As the seat of a child's walking frame swings up, a steel link slides its pan forward, and this piece is the link's fixed anchor. It sits on the front face of a 30 mm square aluminium post and holds an M4 shoulder screw with 8 mm of thread, whose axis runs across the machine, 30 mm ahead of that face and 555 mm above the floor. The link swings beside it, from hanging straight down to 22° below level, and pulls or pushes with about 130 N. The yearly need is 60.

The force is small: 130 N × 30 mm is 3.9 N m, which gives only 2 MPa at the root. So the thread and the weld decide the sizes.

The plate is 8 mm thick, which uses all 8 mm of the screw's thread, twice its diameter, as an M4 in aluminium should have. That also keeps the lug well within the post's 30 mm width. It is laser-cut from 6061-T6 to weld to the post, and the hole is tapped afterwards.

The root is 40 mm high, for a weld long enough to hold the screw's axis square. From there the lug tapers to a 16 mm nose with 8 mm corners, 8 mm beyond the screw.

The part in CadQuery (millimetres):

```python
"""Link lug. On the front of the post, whose face is at x = -43.

x runs backward, y is the height above the floor, and z runs across the machine.
"""

import cadquery as cq

POST = 30
SEAT_Y = -28
SEAT_LINK_ANCHOR = (-73, 555)
LINK_LUG_T = 8


(y, z), face = SEAT_LINK_ANCHOR, SEAT_Y - POST / 2
lug = (
    cq.Workplane("XY")
    .polyline([(face, z - 20), (face, z + 20), (y - 8, z + 8), (y - 8, z - 8)])
    .close()
    .extrude(LINK_LUG_T)
    .edges("|Z")
    .edges("<X")
    .fillet(8)
    .faces(">Z")
    .workplane(origin=(y, z, 0))
    .hole(2 * 2)
)

result = lug
```
